Each castor of a towed hospital cart needs a solid seat on the frame. Datum: the castor's axis, at the seat's underside, z up.

From below comes an M12 stem, 10 mm long, with a 36 mm shoulder. The rail, 35 mm square steel tube, z = 0 to 35, passes 21 mm beside two castors' axes and ends at the other two.

Two of the four castors have a brake worked through the hollow stem. There, a 6 mm pin has a 9.8 mm collar at z = 18. On it stands a spring, 9.6 mm outside, that must be held to 13 mm and pushes up with 47 N. A cable adjuster with an M6 thread, 5 mm long, enters from the top on the same axis.

The wheel trails 36 mm and can carry 660 N, plus a sill's 250 N level, 96 mm below the seat. 600 a year, all alike.

One turned steel boss serves braked and plain castors. It is 42 mm in diameter, so it touches the rail's side, or fits a notch in its end, and can be welded there. It is 36 mm high.

The castor pries about the edge of its 36 mm shoulder, which bears on the flat underside. That pulls the stem with (250 × 96 + 660 × 18)/18 = about 2,000 N, which an M12 thread takes easily.

The M12 thread is 14 mm deep for the 10 mm stem. Its 10.25 mm tapping hole simply runs on up to z = 31 and becomes the spring's chamber, so one size of drill does both jobs; collar and spring pass it with little play. A common drill goes first and stops short, then a flat-ended one squares the roof at z = 31: a 118° point run to full depth would take over 1 mm of the M6 thread. The 5 mm roof left above is the spring's stop, 13 mm over the collar, and it holds the adjuster's M6 thread. Everything lies on one axis, drilled and tapped from the two ends.

CAD program (FreeCAD, mm):

```python
"""Castor boss. Takes the castor's stem from below and the brake cable's adjuster from above."""

import FreeCAD as App
import Part
from FreeCAD import Vector

CASTOR_STEM = 10
BOSS_D = 42
BOSS_H = 36
BOSS_ROOF = 5


def holes(d, z0=-40, z1=40):
    return Part.makeCylinder(d / 2, z1 - z0, Vector(0, 0, z0))


def section(profile):
    """Half section of a round piece from (diameter, z) points, to revolve about z."""
    points = [Vector(d / 2, 0, z) for d, z in profile]
    return Part.Face(Part.makePolygon(points + points[:1]))


BOSS_OUTSIDE = [(BOSS_D - 2, 0), (BOSS_D, 1), (BOSS_D, BOSS_H - 3), (BOSS_D - 6, BOSS_H)]
BOSS_THREAD, BOSS_CHAMBER = CASTOR_STEM + 4, 10.25

boss = section([(0, 0), *BOSS_OUTSIDE, (0, BOSS_H)]).revolve(Vector(0, 0, 0), Vector(0, 0, 1), 360)
boss = boss.cut(holes(12, z1=BOSS_THREAD))
boss = boss.cut(holes(BOSS_CHAMBER, z1=BOSS_H - BOSS_ROOF))
boss = boss.cut(holes(6))

result = boss.removeSplitter()
Part.show(result)
```
